Three nylon brush modules are stacked on a stainless core tube of 88.9 diameter and must turn with it. Each is 175 long, with an 89.5 bore and a straight keyway 12.5 wide that reaches 7 above the tube's surface.

Measured along the tube from the end disc, the modules fill 0 to 525. A clamping collar of 89.5 bore, without a keyway, follows from 525. The modules slide on from the collar's end and are changed when worn; the driving piece stays on the tube.

The drive gives 160 N m at its peak, in either direction. Water and detergent run over it all the time. One brush of this length per machine, so 12 a year.

At the keyway's radius of about 47 mm, 160 N m is a push of 3.4 kN. Nylon is the softer side, so I spread the push along the whole stack with one straight bar. Over 523 mm and the 4 mm of height above the bar's chamfers the pressure is about 1.6 MPa. A single bar also keeps the three keyways in line while worn modules are changed.

The bar is 12 × 6 stainless steel 304 flat stock, sawn to length. It leaves 0.5 mm in the keyway's width and 1 mm above, so a wet, gritty module still slides. It is welded to the tube, which is stainless too, and needs no machined seat. A module passes 0.25 mm from each side of the bar and 0.3 mm above the tube, so a bead along square edges would jam it. Both lower long edges therefore have 2 mm chamfers from end to end. Each chamfer is filled with weld at six places of 20 mm, dressed flush with the bar's side and the tube. At 1.4 mm thick, these 240 mm of weld carry the 3.4 kN at about 10 MPa.

Its length is 2 mm less than the stack. Placed 1 mm off the end disc, it also ends 1 mm short of the collar, which has no keyway and must reach the last module to clamp it.

The part in build123d (millimetres):

```python
"""Shoulder core key."""

from functools import cache
from build123d import *

BRUSH_MODULE = 175
SHOULDER_COLOURS = "bwb"
CORE_KEY = (12, 6)
CORE_KEY_BEVEL = 2  # room for welds that are dressed flush


def about(size, middle=0):
    return middle - size / 2, middle + size / 2


def mid(span):
    return (span[0] + span[-1]) / 2


def size(span):
    return span[-1] - span[0]


def block(x, y, z, mode=Mode.ADD):
    with Locations((mid(x), mid(y), mid(z))):
        Box(abs(size(x)), abs(size(y)), abs(size(z)), mode=mode)


def core_key(colours):
    with BuildPart() as part:
        block((0, CORE_KEY[1]), about(CORE_KEY[0]), (0, len(colours) * BRUSH_MODULE - 2))
        chamfer(part.faces().sort_by(Axis.X)[0].edges().filter_by(Axis.Z), CORE_KEY_BEVEL)
    return part.part


@cache
def make_shoulder_core_key():
    return core_key(SHOULDER_COLOURS)


result = make_shoulder_core_key()
```
